A robot vacuum's dust and water box slides in from behind. One latch under the box holds it. Millimetres: y rearward from the robot's centre, z up from the floor, x from the middle.

- Pivot seat in the box: 21.4 wide, 3.2 along y, at y 50, z 16.5, closed from below.
- A groove 18 wide runs back from it, roof z 21.1 at y 80 and 24.7 at y 144. Then comes a finger recess 64 wide, roof z 30, with a curved rear wall 159.5 from the robot's centre.
- Catch: a hole in the robot's floor, x ±7, y 93 to 99.9, floor z 11 to 13. The box must click in by itself.
- Two springs, 6.4 outside and 5.4 inside, 11 long as fitted, push down from the recess's roof at x ±23, y 150, with 1.6 N each, rising 0.53 N/mm.
- Above them are slots 4.9 wide and 6.4 long, centred at y 149.35, top z 36, for guides kept by 6 mm washers and 2.2 screws.
- Lifting the robot by the box: 29 N.
- Nothing below z 11.
- 300,000 a year.

I make it a single lever in acetal, which slides well and springs back. A 3 mm bar at the front is the pivot, and a paddle 61.6 mm wide at the rear is the button, with ridges for wet fingers.

The tooth stands half way along the arm, 12 mm wide, and dips 1.5 mm into the floor's hole. Its front is sloped, so pushing the box in lifts it. Its rear face is upright and 4 mm below the pivot, so a pull on the box draws it deeper. 29 N on 12 × 1.5 mm is 1.6 MPa.

Pressing the paddle turns the lever 3.2 degrees. The tooth rises 2.8 mm and clears the floor by more than 1 mm. The springs give 5.6 mm and then push with about 9 N together, a comfortable finger force. A rib on the paddle stops it against the recess's roof.

Two 4.6 mm posts carry the springs, pass through the slots and take the screws that limit the drop. The paddle is hollow, with walls of about 1.7 mm.

The part in build123d (millimetres):

```python
"""Box latch. A lever on a bar at its front end. Pressed up at the rear, it lifts its tooth out of the chassis' floor."""

from math import cos, hypot, radians, sin
from build123d import *

DRAFT = 0.55
PILOT_S = 1.7
UNDER_Z = 11
BOX_R = 161.8
GRIP_HALF, GRIP_Y, GRIP_Z = 32, 144, 30
LATCH_AXIS = (50, 16.5)
LATCH_TURN = 3.2
LATCH_BAR_L = 21
LATCH_POSTS, LATCH_SEAT_Z, LATCH_TOP_Z, LATCH_TOOTH_Y = [(s * 23, 150) for s in (1, -1)], 19, 36, (94, 99.5)
ADD, CUT, KEEP = Mode.ADD, Mode.SUBTRACT, Mode.INTERSECT


def outline(*steps):
    """A face through corners (x, y), rounded corners (x, y, radius) and arcs (x via, y via, x to, y to)."""
    with BuildSketch() as sketch:
        with BuildLine():
            at = steps[0][:2]
            for step in steps[1:]:
                to = step[2:] if len(step) == 4 else step[:2]
                ThreePointArc(at, step[:2], to) if len(step) == 4 else Line(at, to)
                at = to
            if hypot(at[0] - steps[0][0], at[1] - steps[0][1]) > 1e-6:
                Line(at, steps[0][:2])
        make_face()
        for x, y, r in (step for step in steps if len(step) == 3):
            fillet(sketch.vertices().sort_by_distance((x, y, 0))[0], r)
    return sketch.sketch


def rect(xs, ys, r=0):
    with BuildSketch() as sketch:
        with Locations((sum(xs) / 2, sum(ys) / 2)):
            w, h = abs(xs[1] - xs[0]), abs(ys[1] - ys[0])
            RectangleRounded(w, h, r) if r else Rectangle(w, h)
    return sketch.sketch


def span(middle, size):
    return middle - size / 2, middle + size / 2


def disc(at, d, bore=0):
    with BuildSketch() as sketch:
        with Locations(at):
            Circle(d / 2)
            if bore:
                Circle(bore / 2, mode=CUT)
    return sketch.sketch


def discs(points, d, bore=0):
    return [disc(at, d, bore) for at in points]


def prism(sketch, a, b, draft=DRAFT, on=Plane.XY):
    """The sketch drawn out from level a to level b, narrowing by the draft as it goes."""
    way = on.z_dir * (1 if b > a else -1)
    solids = extrude(on.offset(a) * sketch, abs(b - a), dir=way, mode=Mode.PRIVATE).solids()
    if not draft:
        return list(solids)
    flanks = lambda solid: [f for f in solid.faces() if abs(f.normal_at().dot(way)) < 0.01]
    return [solid.draft(flanks(solid), Plane(on.offset(a).origin, z_dir=way), draft) for solid in solids]


def rise(sketches, a, b, mode=ADD, draft=DRAFT, on=Plane.XY):
    """Extrudes one sketch or several from height a to height b."""
    add([solid for sketch in (sketches if isinstance(sketches, list) else [sketches]) for solid in prism(sketch, a, b, draft, on)], mode=mode)


def along_x(sketches, a, b, mode=ADD, draft=0):
    """The same along X, with sketches in y and z."""
    rise(sketches, a, b, mode, draft, Plane.YZ)


def latch_paddle(inset, top):
    with BuildPart() as paddle:
        rise(rect(span(0, 2 * (GRIP_HALF - 1.2 - inset)), (GRIP_Y + 1 + inset, 170), 2.5) & disc((0, 0), 2 * (BOX_R - 3.2 - inset)), top, 10)
        along_x(outline((GRIP_Y - 2, 13.6 + inset), (149, 15.4 + inset), (160, 19.4 + inset), (160, 30), (GRIP_Y - 2, 30)), -40, 40, KEEP)
    return paddle.part


(y0, y1), (y, z), turn = LATCH_TOOTH_Y, LATCH_AXIS, radians(LATCH_TURN)
with BuildPart() as hollow:
    add(latch_paddle(1.7, 24))
    rise(discs(LATCH_POSTS, 7.4), 10, LATCH_SEAT_Z, CUT, 0)
with BuildPart() as latch:
    add(latch_paddle(0, 21.5))
    add(hollow.part, mode=CUT)
    for ridge in (149, 151.5, 154):
        low = 15.4 + (ridge - 149) * 4 / 11
        along_x(outline((ridge - 0.6, low + 0.6), (ridge - 0.4, low - 0.6), (ridge + 0.4, low - 0.4), (ridge + 0.6, low + 0.9)), -23, 23)
    for side in (1, -1):
        along_x(outline((149.2, 16.2), (149.4, 15), (156, 17.4), (156.2, 18.6)), side * 22.6, side * 24)
    # Bar, arm, tooth, stop rib and the posts for the springs
    along_x(disc(LATCH_AXIS, 3), *span(0, LATCH_BAR_L))
    along_x(outline((y, z - 1.4), (GRIP_Y + 2.2, z - 1.4), (GRIP_Y + 2.2, z + 2.6), (80, z + 2.6), (y, z + 1.3)), -7.5, 7.5)
    along_x(outline((y0, z - 1), (y1 - 1, UNDER_Z + 0.5), (y1, UNDER_Z + 0.5), (y1, z - 1)), -6, 6)
    rise(rect(span(0, 24), (154.4, 155.8)), z + (GRIP_Z - z - (155.8 - y) * sin(turn)) / cos(turn), 19, draft=-DRAFT)
    rise(discs(LATCH_POSTS, 4.6), LATCH_SEAT_Z, LATCH_TOP_Z)
    rise(discs(LATCH_POSTS, PILOT_S), LATCH_TOP_Z, LATCH_SEAT_Z + 1, CUT)

result = latch.part
```
